This upright wall keeps spilled salt buffer from the electronics of a benchtop plate washer. Up to 50 mL spreads over the wet side, 175 x 372 mm. Positions are y from the deck's front/height above the deck, in mm.

It stands on a gasket squeezed to 0.8. M4 deck threads lie 10 from its dry face at y 20, 60, 100, 156, 222, 288, 354; 5.7 mm screw heads stand 9.5 from it at y 112.5 and 143.5.

Through it pass a lift arm, 16 wide at y 204.5, lowered in from above and sinking to 44.5; a drive bridge, y 139-306, height 14-20, with an 18 x 14 end; a 20 mm gland at 275/71, with M4 screws at 262.5/62.5 and 287.5/79.5.

M3: lift column 228.5/49 and 84; sensor 131/22.5 and 41.5. A cover's edge rests 8-10 off the wet face at 92. Headroom: 39; from y 110, 85; from y 170, 99. A rear panel stands from y 368, notched at the wall to let a spill out; the deck's front and rear edges round down over the last 4. Yearly: 1,500.

The wall has to stop 50 mL and still let three mechanisms through. Spread out, the spill stands 50,000 / (175 x 372) = 0.8 mm deep. The lowest opening in the upright, for the drive bridge, starts 12.5 mm up. The wall runs from y 5 to 367 on a deck 372 mm deep, and a spill would creep round it through the 5 mm left at each end. So once the wall is screwed down, and before the rear panel and covers go on, the fitter closes each gap with a bead of neutral-cure silicone sealant, from the end of the wall and its gasket out to the deck's edge. The bead is 3 mm high at the wall, 2.2 mm above the spill, and is wiped down to the deck's level at the edge to clear the front cover. Whoever takes the wall out cuts the beads and lays new ones.

One 2 mm sheet of aluminium 5052-H32 is laser cut, bent and powder coated. The foot turns to the dry side, so its screw holes lie behind the wall; two 6.5 mm holes in it clear the screw heads. A 46 mm long ledge turns the other way to carry the cover, with a 2 mm relief at each end. The top rises in three steps, 24, 74 and 94 mm above the deck, to stay under the headroom.

The arm comes from above, so its slot is open at the top, with 2.5 mm clear each side. The bridge's slot is 170 x 9 mm, 1.5 mm clear above and below. At its front end it is 16 mm high, where the bridge's end goes through.

The part in FreeCAD (millimetres):

```python
"""Splash wall. The deck's top is at z = 56 and its front at y = 0; the wall's dry face is at x = -3."""

import FreeCAD as App
import Part
from FreeCAD import Vector

UP, LEFT, RIGHT = Vector(0, 0, 1), Vector(-1, 0, 0), Vector(1, 0, 0)
CLEAR = {3: 3.4, 4: 4.5}  # clearance holes
CLINCH = {3: 4.2, 4: 5.4}  # holes for self-clinching nuts
T, BEND_R = 2, 2
ZONE = T + BEND_R
WIDTH, DECK = 360, 56
ROOF = 158
PANEL_TOP = 147
WALL_X, WALL_FLANGE, WALL_GASKET, WALL_SQUEEZE = -3, 16, 1, 0.2  # the dry face; all that is wet lies left of the wall
WALL_Y, WALL_TOPS = (5, 110, 170, 367), (80, 130, 150)  # three steps under the headroom; sealant closes the 5 mm from each end to the deck's edge
WALL_SEAT = DECK + WALL_GASKET - WALL_SQUEEZE
WALL_FEET, WALL_LEDGE = [(WALL_X + 10, y) for y in (20, 60, 100, 156, 222, 288, 354)], (236, 282)
COVER_SEAT = PANEL_TOP + 1
BAY_X = (-WIDTH / 2 - T, -13)
WASH_Y = 183
TRAVEL = (-1, 148)  # the drive bridge's way along y, from its place at DRIVE_Y
RAIL_Z = 64.5
BELT_X = 22
PULLEY_Y = 128
DRIVE_Y = 149
DRIVE_L = 18
DRIVE_Z = (-6, 11.5)
BRIDGE_Z = 5.5
JAW_Z = -2.5
FLAG_Y, FLAG_Z = 131, 88
MOTOR_HOLES = [(a, b) for a in (-15.5, 15.5) for b in (-15.5, 15.5)]
SENSOR_HOLES = (-9.5, 9.5)
GUIDE_H = 13
MANIFOLD_Z = 131
MANIFOLD_Y = (-8.5, 13.5)
LIFT = (-21.5, 0.5)  # the arm's lowest and highest place, from ARM_Z
ARM_W = 16
ARM_STEP = 9
ARM_Y, ARM_Z = WASH_Y + MANIFOLD_Y[1] + ARM_W, MANIFOLD_Z - ARM_STEP
LIFT_Y = ARM_Y - ARM_W / 2
REGISTER = 1.5
COLUMN = (WALL_X, ARM_Y + GUIDE_H - 2 * REGISTER, DECK)
COLUMN_SIDE = [(0, 6, z) for z in (49, 84)]
HEAD_T = 8
SYRINGE = (WALL_X + HEAD_T, 275, 127)
GLAND_D = 20
BARREL_SCREWS = [(12.5, 8.5), (-12.5, -8.5)]


def block(xs, ys, zs):
    return Part.makeBox(xs[1] - xs[0], ys[1] - ys[0], zs[1] - zs[0], Vector(xs[0], ys[0], zs[0]))


def holes(points, out, d, depth):
    """Holes into the face that looks along out."""
    return [Part.makeCylinder(d / 2, depth, Vector(p), -out) for p in points]


def level(points, z, about=(0, 0)):
    return [(about[0] + x, about[1] + y, z) for x, y in points]


def span(size, middle=0):
    return middle - size / 2, middle + size / 2


def moved(points, by):
    return [Vector(p) + Vector(by) for p in points]


def folded(corners, ys):
    """Sheet with one square bend along a middle line of (x, z) corners, between two ys."""
    a, b, c = [Vector(x, ys[0], z) for x, z in corners]
    u, v = (a - b).normalize(), (c - b).normalize()
    diagonal = (u + v).normalize()
    centre = b + (u + v) * (BEND_R + T / 2)
    inner, outer = BEND_R, BEND_R + T
    a_in, a_out = a + v * (T / 2), a - v * (T / 2)
    c_in, c_out = c + u * (T / 2), c - u * (T / 2)
    outline = [
        Part.LineSegment(a_in, centre - v * inner),
        Part.Arc(centre - v * inner, centre - diagonal * inner, centre - u * inner),
        Part.LineSegment(centre - u * inner, c_in),
        Part.LineSegment(c_in, c_out),
        Part.LineSegment(c_out, centre - u * outer),
        Part.Arc(centre - u * outer, centre - diagonal * outer, centre - v * outer),
        Part.LineSegment(centre - v * outer, a_out),
        Part.LineSegment(a_out, a_in),
    ]
    wire = Part.Wire([curve.toShape() for curve in outline])
    return Part.Face(wire).extrude(Vector(0, ys[1] - ys[0], 0))


x, z, top, faces = WALL_X - T / 2, WALL_SEAT + T / 2, COVER_SEAT - T / 2, (WALL_X - T, WALL_X)
way, sill = span(DRIVE_L + 3, DRIVE_Y), RAIL_Z + BRIDGE_Z - 1.5

wall = folded([(x, WALL_TOPS[0]), (x, z), (WALL_X + WALL_FLANGE, z)], (WALL_Y[0], WALL_Y[-1]))
for y, height in zip(WALL_Y[1:], WALL_TOPS[1:]):
    wall = wall.fuse(block(faces, (y, WALL_Y[-1]), (WALL_TOPS[0], height)))
wall = wall.removeSplitter()

wall = wall.cut(block(faces, WALL_LEDGE, (COVER_SEAT - ZONE, ROOF)))
for relief in ((WALL_LEDGE[0] - T, WALL_LEDGE[0]), (WALL_LEDGE[1], WALL_LEDGE[1] + T)):
    wall = wall.cut(block(faces, relief, (COVER_SEAT - ZONE - 1, ROOF)))
ledge = folded([(BAY_X[1] - 3 * T, top), (x, top), (x, top - 12)], WALL_LEDGE)
wall = wall.fuse(ledge).removeSplitter()

openings = [
    block(faces, span(ARM_W + 5, LIFT_Y), (ARM_Z + LIFT[0] - 2, ROOF)),  # the arm's way
    block(faces, (way[0] + TRAVEL[0], way[1] + TRAVEL[1]), (sill, RAIL_Z + DRIVE_Z[1] + 1.5)),  # the drive bridge's way, 12.5 above the deck
    block(faces, (way[0] + TRAVEL[0], way[1]), (sill, sill + DRIVE_Z[1] - JAW_Z + 2)),  # and where it is put through
]
for opening in openings:
    wall = wall.cut(opening)

drills = holes([(WALL_X, *SYRINGE[1:])], RIGHT, GLAND_D + 1, T)
drills += holes(moved([(-HEAD_T, y, z) for y, z in BARREL_SCREWS], SYRINGE), RIGHT, 5, T)
# the belt motor's two left screws sink into the wall's foot and its gasket
drills += holes(level(MOTOR_HOLES[:2], WALL_SEAT + T, (BELT_X, PULLEY_Y)), UP, 6.5, T)
# wall screws, wall side screws and wall nuts
drills += holes(level(WALL_FEET, WALL_SEAT + T), UP, CLEAR[4], T)
drills += holes(moved(COLUMN_SIDE, Vector(COLUMN) - Vector(T, 0, 0)), LEFT, CLEAR[3], T)
drills += holes([(WALL_X - T, FLAG_Y, FLAG_Z + z) for z in SENSOR_HOLES], LEFT, CLINCH[3], T)
for drill in drills:
    wall = wall.cut(drill)

result = wall.removeSplitter()
Part.show(result)
```
